A stub axle carries and drives one front wheel of a 9.8 kg pipe crawler, and passes drive on to the rear wheel. All positions are distances from the crawler's middle plane. A mitre gear of 12 mm bore sits from 27.5 to 39, a spur gear's hub from 45 to 54.5, and 12 x 24 x 6 ball bearings from 39 to 45 and from 54.5 to 60.5. Two lip seals for a 15 mm shaft run between 61 and 75. The wheel's hub has a 15.05 bore from 78 to 89 and then a 10 mm hexagonal hole to 99; a central M6 bolt holds it on. Peak torque is 8 N m, and one wheel may carry the whole 96 N, acting 90 out. Gritty water reaches the outer seal. 600 are needed a year.

The seals decide the material: grit under a lip cuts a soft shaft, and water rusts a plain one. The axle is turned from 420 stainless, hardened and ground.

The 15 mm land starts at 60.5, where its shoulder stops the outer bearing, and ends at 89, where the wheel's hub is clamped against it. A ramp at that end lets the seals slide on. Both bearings go on from the inner end, so they never cross the land. Their seats are 12.01 for a press fit; further in, the shaft is 11.99, so the mitre gear slides on, and a circlip in a groove at 27.5 keeps it there.

Two keyways, 4 wide and 2.5 deep, drive the gears. The shorter key, in the spur gear, bears on 4 mm of straight length: 8 / 0.006 = 1,333 N, or 133 MPa on the shaft. At the 11.6 mm undercut beside the land the wheel load bends the axle at 96 × 30 / 153 = 19 MPa. The hexagon carries torque only.

The model, in OpenSCAD:

```openscad
// Front axle.

$fn = 96;
eps = 0.01;

PITCH = 1.0;  // M6
CORE = 5.0;
LEAD_IN = 0.5;
JOURNAL = 0.01;  // shafts are so much over size where a ball bearing is pressed on, and so much under where it slides
HEX_Y = 89;
HEX_AF = 10;
CAP_Y = [99, 105];
GEAR_FLOOR_Y = 45;
BOSS_Y = 53.5;
AXLE_D = 12;
AXLE_BEARING = [12, 24, 6];
AXLE_SEAL = [15, 22, 7];
BEARING_Y = [GEAR_FLOOR_Y - AXLE_BEARING[2], BOSS_Y + 1];
// the hard land carries the seals and the wheel
LAND_D = AXLE_SEAL[0];
LAND_Y = BEARING_Y[1] + AXLE_BEARING[2];
LAND_RAMP = [0.6, 1.6];
UNDERCUT = [11.6, 1.1];
KEY = [4, 8];
KEY_Y = 49.75;
MITRE_KEY = [4, 10];
MITRE_KEY_Y = 33.25;
KEY_DEPTH = 2.5;
MITRE_HUB_Y = 27.5;

AXLE_END_Y = CAP_Y[0] - 0.5;
WHEEL_GRIP = 12.5;
clip = MITRE_HUB_Y;
keys = [[KEY, KEY_Y], [MITRE_KEY, MITRE_KEY_Y]];

pilot = (AXLE_D - JOURNAL) / 2;
seat = (AXLE_D + JOURNAL) / 2;
land = LAND_D / 2;
tip = AXLE_D / 2 - 0.3;
groove = AXLE_D / 2 - 0.25;
end = clip - 2.6;
relief = LAND_Y - UNDERCUT[1];

// Blind tapped hole, down from the origin, for a screw that enters by grip: thread, run-out and drill point.
module tapped(d, grip) {
    thread = grip + 1.6 * PITCH;
    hole = thread + 1.7 * PITCH;
    rotate_extrude()
        polygon([[0, eps], [d / 2, eps], [d / 2, -thread], [CORE / 2, -thread],
                 [CORE / 2, -hole], [0, -hole - 0.3 * CORE]]);
}

module slot(length, width) {
    hull()
        for (side = [-1, 1])
            translate([0, side * (length - width) / 2])
                circle(d = width);
}

module turned() {
    rotate_extrude()
        difference() {
            polygon([[0, end], [pilot - LEAD_IN, end], [pilot, end + LEAD_IN], [pilot, BEARING_Y[0]],
                     [seat, BEARING_Y[0]], [seat, relief], [UNDERCUT[0] / 2, relief],
                     [UNDERCUT[0] / 2, LAND_Y], [land, LAND_Y], [land, HEX_Y - LAND_RAMP[1]],
                     [land - LAND_RAMP[0], HEX_Y], [tip, HEX_Y], [tip, AXLE_END_Y - 0.7],
                     [tip - 0.7, AXLE_END_Y], [0, AXLE_END_Y]]);
            // DIN 471 groove
            translate([groove, clip - 1.1])
                square([1, 1.1]);
        }
}

difference() {
    turned();

    // drives the wheel, whose hub is clamped against the land's end
    translate([0, 0, HEX_Y])
        linear_extrude(AXLE_END_Y - HEX_Y + eps)
            difference() {
                circle(AXLE_D);
                circle((HEX_AF / 2 - 0.03) / cos(30), $fn = 6);
            }

    for (key = keys)
        translate([AXLE_D / 2 - KEY_DEPTH, 0, key[1]])
            rotate([90, 0, 90])
                linear_extrude(KEY[0])
                    slot(key[0][1], key[0][0]);

    translate([0, 0, AXLE_END_Y])
        tapped(6, WHEEL_GRIP);
}
```
